- Job: the input shaft of a 50:1 reducer. A motor shaft drives it from inside, and its thread drives a bronze wheel.
- Datum: the wheel's axis, mm along the worm, plus toward the motor.
- Wheel: 40 away, 50 teeth, one tooth per turn, right-hand, 20° flanks, pitch radius 31.33, profile shift +0.5 mm. Its throat has a radius of 6.92 round the worm's axis.
- Bearings: 25 x 47 x 12 from 32 to 44; 17 x 40 x 12 from -27.5 to -39.5.
- Lip seal for a 25 shaft, 48 to 55.
- Motor: face at 70, shaft 14 across and 32 to 37 long, 5 mm key. Its pilot recess ends at 65.5.
- Assembly: slides in over the wheel, lifted 4, through a tunnel of 18.3 radius, 19 beyond 27.
- Loads: 1.33 N m at 1,400 rpm, thrust 1,280 N either way, 465 N separating.
- Oil-wetted; 30,000 a year.

Sliding on bronze at 1,400 rpm asks for a hard, smooth thread. I turn the worm from 31CrMoV9 bar, cut the thread and nitride it. There is no quench, so the thread keeps its shape and needs only polishing. Journals and bore are ground, with 0.6 undercuts at the shoulders for grinding.

The lead is 2π x 31.33 / 50 = 3.94. The thread is 18.8 across on a 13.2 core, and necks of 13 let the tool run out. Bending of about 14 N m gives 63 MPa in the core.

The blind bore is 14.045, so the motor shaft slides in by hand. It ends at 27.5, clear of the longest shaft at 33. An undercut 4 long and 19.5 across gives the keyway's chips somewhere to go. At the bearing's undercut 2.3 mm of wall remains.

The rear collar is only 21.2 across, so it clears the wheel at 4 mm of lift. The nose is tapered to lead in the seal's lip.

The part in CadQuery (millimetres):

```python
"""Worm."""

from math import cos, pi, radians, tan
import cadquery as cq

BLEND = 0.8
PRESS, PLAY, LEAD_IN = 0.01, 0.04, 0.5  # bearings sit on k6 journals and in H7 seats
SEAL_TAPER = (1.25, 2.2)  # depth and length on shaft ends that a lip passes, DIN 3760
CENTRES = 40
WORM_NOSE = 64.5
FRONT_BEARING, REAR_BEARING = (25, 47, 12), (17, 40, 12)  # 6005 and 6203
FRONT_SHOULDER = 32
REAR_SHOULDER = -27.5
JOURNAL_END = FRONT_SHOULDER + FRONT_BEARING[2]
WORM_TAIL = REAR_SHOULDER - REAR_BEARING[2]
IN_BORE, IN_KEY, IN_DEEP = 14, (5, 2.3), 37  # keyed hub 14, DIN 6885
IN_FIT_D = IN_BORE + 0.045  # middle of E8, so that the motor's shaft slides in by hand
CHIP_ROOM = (19.5, 4)  # undercut behind the blind keyway
MODULE = 1.25
TEETH = 50
PRESSURE = 20
SHIFT = 0.4  # profile shift, which thickens the roots of the bronze teeth
LEAD_ANGLE = 4.13  # at the pitch point; self-locking at rest, but not under vibration
LEAD = pi * MODULE / cos(radians(LEAD_ANGLE))
WHEEL_R = TEETH * LEAD / (2 * pi)
WORM_R = CENTRES - WHEEL_R - SHIFT * MODULE
DEDENDUM = 1.25 * MODULE
ROOT_GAP = LEAD / 2 - 2 * DEDENDUM * tan(radians(PRESSURE))
THREAD_END, NECK_END, NECK_R, FRONT_COLLAR_R, REAR_COLLAR_R = 15, 20, 6.5, 14.5, 10.6
UNDERCUT, CENTRE_HOLE = 0.6, (1.5, 2.6)  # for the grinder
WORM_TURN = 165
THREAD_PHASE = -LEAD * (270 - WORM_TURN) / 360  # a gap of the thread lies over a tooth


def turned(outline):
    """The solid that an outline of (radius, height) sweeps about Z."""
    return cq.Workplane("XZ").polyline(outline).close().revolve(360, (0, 0, 0), (0, 1, 0))


def worm_outline():
    """From the motor end to the front collar, and from the tail to it."""
    land, front, rear = (FRONT_BEARING[0] - PLAY) / 2, (FRONT_BEARING[0] + PRESS) / 2, (REAR_BEARING[0] + PRESS) / 2
    tip, crest = WORM_R + MODULE, THREAD_END - 3.5
    relief = lambda r, z, way: [(r, z + 3 * way), (r - UNDERCUT, z + 1.5 * way), (r - UNDERCUT, z)]
    nose = [(land - SEAL_TAPER[0], WORM_NOSE), (land, WORM_NOSE - SEAL_TAPER[1]), (land, JOURNAL_END + 1), (front, JOURNAL_END), *relief(front, FRONT_SHOULDER, 1),
            (FRONT_COLLAR_R, FRONT_SHOULDER), (FRONT_COLLAR_R, FRONT_SHOULDER - 5)]
    tail = [(rear - 1, WORM_TAIL), (rear, WORM_TAIL + 1), *relief(rear, REAR_SHOULDER, -1), (REAR_COLLAR_R, REAR_SHOULDER), (REAR_COLLAR_R, REAR_SHOULDER + 3),
            (NECK_R, -NECK_END), (NECK_R, -THREAD_END), (tip, -crest), (tip, crest), (NECK_R, THREAD_END), (NECK_R, NECK_END)]
    return nose, tail


def in_relief(edge):
    """Whether an edge is the inner corner of an undercut at a bearing's shoulder."""
    return edge.geomType() == "CIRCLE" and any(
        abs(edge.Center().z - z) < 0.01 and edge.radius() < bearing[0] / 2
        for z, bearing in ((FRONT_SHOULDER, FRONT_BEARING), (REAR_SHOULDER, REAR_BEARING))
    )


nose, tail = worm_outline()
root, depth, floor = WORM_R - DEDENDUM, 2.5 * MODULE, WORM_NOSE - IN_DEEP
flank = ROOT_GAP / 2 + depth * tan(radians(PRESSURE))
groove = (
    cq.Workplane("XZ")
    .polyline([(root, -ROOT_GAP / 2), (root + depth, -flank), (root + depth, flank), (root, ROOT_GAP / 2)])
    .close()
    .sweep(cq.Wire.makeHelix(LEAD, LEAD, WORM_R), isFrenet=True)
)

worm = (
    turned([(0, WORM_NOSE), *nose, *tail[::-1], (CENTRE_HOLE[0], WORM_TAIL), (0, WORM_TAIL + CENTRE_HOLE[1])])
    .edges()
    .filter(in_relief)
    .fillet(BLEND)
)
for turn in range(-4, 5):
    worm = worm.cut(groove.translate((0, 0, THREAD_PHASE + turn * LEAD)))

bore = turned([
    (0, WORM_NOSE),
    (IN_FIT_D / 2 + LEAD_IN, WORM_NOSE),
    (IN_FIT_D / 2, WORM_NOSE - LEAD_IN),
    (IN_FIT_D / 2, floor + CHIP_ROOM[1]),
    (CHIP_ROOM[0] / 2, floor + CHIP_ROOM[1]),
    (CHIP_ROOM[0] / 2, floor),
    (0, floor),
])
keyway = cq.Workplane("XY", origin=(0, 0, floor + 1)).box(
    IN_BORE / 2 + IN_KEY[1], IN_KEY[0], WORM_NOSE - floor - 1, centered=(False, True, False)
)

result = worm.cut(bore).cut(keyway)
```
